This part joins a filter funnel to a bottle, carries the filter and lets a pump draw air from the bottle through its side, without filtrate; 300,000 are needed a year, gamma sterilised. With depths from its top face, it carries a Ø92.4 × 0.15 mm membrane, open over Ø88, on a Ø87.6 × 0.5 drain pad, and the polystyrene funnel is welded on by a Ø95 ridge whose tip lies 1.3 mm down, inside a Ø96.4 lip. From below comes a Ø45 × 4 (GL45) neck, threaded from 3.5 mm under its Ø39 to Ø42 rim, with a silicone ring Ø42.6 × Ø36.6 × 2 to be squeezed 0.4 mm; from the side comes a Ø12 tube with a Ø9 bore, holding a Ø7 × 10 cotton plug that ends 9.6 mm inside its mouth, and 0.6 bar of vacuum and the sample together press on the filter with 380 N.

High-impact polystyrene welds to the funnel and is tough enough for a thread and a push fit. One injection moulding does all the jobs.

The membrane is sealed on a raised land, and the weld ledge lies 1 mm lower and outside it, away from the melt. Ribs 0.9 mm wide carry the pad, 64 at the edge and fewer inward. The deck between them falls to a spout of Ø9 bore, which ends 13 mm below the air bore so that filtrate is not drawn off.

The gasket's pocket is Ø42.2, just inside the thread's crests, so the threaded core can unscrew. The ring above it must stay solid for the same reason. It is about 6 mm thick and slows cooling.

A side core forms the nipple, which tapers up from Ø9.0 towards the skirt to grip the tube. A shoulder inside it, just behind the skirt's face, stops the plug. The port's boss runs up into the deck, so that the core between socket and skirt draws past it.

CAD program (build123d, mm):

```python
"""Collar, from the skirt's lower edge at z = 0 up; the top face, from which the brief's depths count down, is the membrane's land at z = 51."""

from math import radians, tan
from build123d import *

DRAFT, ROOT = tan(radians(0.5)), 0.6  # least draft, and the radius in moulded corners
THREAD_R, PITCH, TURNS = 45 / 2, 4, 2.5
THREAD_START = 3.5
NUT_END = THREAD_START + TURNS * PITCH
LEAD_IN_R = 23
GASKET_T = 2
GASKET_SQUEEZE = 0.4
FILTER_R = 44
MEMBRANE_R = 46.2
DISC_PLAY = 0.2
PAD_T = 0.5
COLLAR_H, COLLAR_WALL, SKIRT_R, FLANGE_R, FLANGE_H = 51, 2, 40, 48, 5
FLANGE_Z = COLLAR_H - FLANGE_H
LAND_R, LEDGE_Z = MEMBRANE_R + DISC_PLAY, COLLAR_H - 1  # the funnel is welded on a ledge outside and below the land
RIB_Z = COLLAR_H - PAD_T
DECK = [(FILTER_R, 49), (38.5, 48.4), (37.5, 45.2)]  # falls all the way to the spout
SPOUT_R, SPOUT_BORE_R, SPOUT_TOP, SPOUT_TIP = 6.3, 4.5, 43.5, 21  # wide enough for air to rise in it, so that the deck drains
WALL_TOP = DECK[-1][1] - 1.5  # socket and boss end inside the deck
RIB_W, RIB_TURN = 0.9, 31
RIB_SETS = [(4, 2.5), (16, 6.5), (32, 12.5), (64, 24)]  # count and inner radius
SOCKET_Z, SOCKET_R, SEAT_Z, SEAT_R = 13, 25, 30.5, 19.2
POCKET_R, POCKET_Z = 21.1, SEAT_Z - 1.2  # the gasket's pocket is narrower than the thread's crests, so that the core unscrews
RIM_Z = SEAT_Z - GASKET_T + GASKET_SQUEEZE
PORT_Z = 36.5
NIPPLE_L, NIPPLE_LEAD_IN, NIPPLE_GRIP, NIPPLE_EDGE = 8, 2, 0.16, 0.4  # its taper grows from the connector's bore by the grip, a side
NIPPLE_BORE_R, AIR_R, PORT_WALL = 3.1, 2.2, 1.4
LEG_R = 6
LEG_L = 9
LEG_BORE_R = 4.5
DRILL_POINT = 118  # the leg is the connector's tube that goes on the nipple; its bore ends in a drill's cone, which stops the plug
BEND_X = SKIRT_R + LEG_R * DRAFT + LEG_L  # the leg stops on the skirt
PLUG_R, PLUG_L = 3.5, 10  # cut from 7 mm cotton cord
PLUG_X = BEND_X + (LEG_BORE_R - PLUG_R) / tan(radians(DRILL_POINT / 2)) - PLUG_L


def section(*points):
    """A closed outline of (radius, height) points, to revolve; a third number rounds that corner."""
    with BuildSketch(Plane.XZ) as sketch:
        Polygon(*[point[:2] for point in points], align=None)
        for r, z, corner in (point for point in points if len(point) > 2):
            fillet(sketch.vertices().sort_by_distance((r, z))[0], corner)
    return sketch.sketch


def rod(plane, *points):
    """A round bar along the plane's normal, through (radius, distance) points."""
    with BuildPart() as bar:
        revolve(section(*dict.fromkeys([(0, points[0][1]), *points, (0, points[-1][1])])), Axis.Z)
    return plane.location * bar.part


PORT_PLANE = Plane.YZ.shift_origin((0, 0, PORT_Z))


def port_bore():
    """The air bore from inside the gasket's seat to the plug's shoulder, and the plug's bore with its lead-in."""
    tip = SKIRT_R + NIPPLE_L
    return rod(PORT_PLANE, (AIR_R - 0.2, SEAT_R - 1), (AIR_R, PLUG_X), (NIPPLE_BORE_R - 0.1, PLUG_X), (NIPPLE_BORE_R, tip - 1), (NIPPLE_BORE_R + NIPPLE_EDGE, tip))


def deck_room():
    """The dish between the deck and the top of its ribs."""
    return rod(Plane.XY, (SPOUT_BORE_R, SPOUT_TOP), *DECK[::-1], (FILTER_R, RIB_Z))


def port_boss():
    """A boss from socket to skirt, round below and running up into the deck, so that the fixed core draws past it."""
    radius = AIR_R + PORT_WALL
    with BuildPart() as boss:
        with BuildSketch(Plane.YZ.offset(LEAD_IN_R)):
            with BuildLine():
                bow = CenterArc((0, PORT_Z), radius, 181, 178)
                Polyline(bow @ 1, (radius + 0.15, WALL_TOP), (-radius - 0.15, WALL_TOP), bow @ 0)
            make_face()
        extrude(amount=SKIRT_R - COLLAR_WALL / 2 - LEAD_IN_R)
    return boss.part


def collar_body():
    """All that is round about the collar's axis."""
    inner, thread_z = SKIRT_R - COLLAR_WALL, RIM_Z - NUT_END
    with BuildPart() as body:
        # Spout, deck, skirt, and the flange with its weld ledge and membrane land
        revolve(section(
            (0, SPOUT_TOP), (SPOUT_BORE_R, SPOUT_TOP), (SPOUT_BORE_R + 0.25, SPOUT_TIP), (SPOUT_R, SPOUT_TIP),
            (SPOUT_R + 0.25, SPOUT_TOP - COLLAR_WALL, ROOT), (inner - FLANGE_Z * DRAFT, DECK[-1][1] - COLLAR_WALL, ROOT), (inner, 0),
            (SKIRT_R - PORT_Z * DRAFT, 0), (SKIRT_R + (FLANGE_Z - PORT_Z) * DRAFT, FLANGE_Z, ROOT),
            (FLANGE_R, FLANGE_Z, ROOT), (FLANGE_R - 0.05, LEDGE_Z), (LAND_R + 0.05, LEDGE_Z),
            (LAND_R, COLLAR_H), (FILTER_R, COLLAR_H), (FILTER_R, RIB_Z), (0, RIB_Z)), Axis.Z)
        # GL45 socket: the thread runs right up to the gasket's pocket, and the bore only narrows from there
        revolve(section(
            (LEAD_IN_R + 0.1, SOCKET_Z), (SOCKET_R, SOCKET_Z), (SOCKET_R + (WALL_TOP - SOCKET_Z) * DRAFT, WALL_TOP),
            (SEAT_R - (WALL_TOP - SEAT_Z) * DRAFT, WALL_TOP), (SEAT_R, SEAT_Z), (POCKET_R, SEAT_Z), (POCKET_R, POCKET_Z),
            (THREAD_R, POCKET_Z), (THREAD_R, thread_z), (LEAD_IN_R, thread_z - 0.5)), Axis.Z)
        fillet(body.edges(Select.NEW), ROOT)
    return body.part


tip = SKIRT_R + NIPPLE_L
with BuildPart() as collar:
    add(collar_body())
    # Vacuum port: a taper nipple on the skirt, bored through into the socket above the seat
    add(port_boss())
    add(rod(PORT_PLANE, (LEG_BORE_R + NIPPLE_GRIP, SKIRT_R - 1), (LEG_BORE_R, tip - NIPPLE_LEAD_IN), (LEG_BORE_R - NIPPLE_EDGE, tip)))
    fillet(collar.edges(Select.NEW).filter_by(lambda edge: edge.center().X > SKIRT_R - 0.5), NIPPLE_EDGE)
    add(port_bore(), mode=Mode.SUBTRACT)
    # Drain channels between radial ribs, which grow fewer toward the spout
    with BuildPart(mode=Mode.SUBTRACT):
        add(deck_room())
        with BuildSketch(Plane.XY.offset(RIB_Z)):
            for count, start in RIB_SETS:
                with PolarLocations(start, count, RIB_TURN):
                    Rectangle(FILTER_R + 1 - start, RIB_W, align=(Align.MIN, Align.CENTER))
        extrude(amount=SPOUT_TOP - RIB_Z, taper=-0.5, mode=Mode.SUBTRACT)

result = collar.part
```
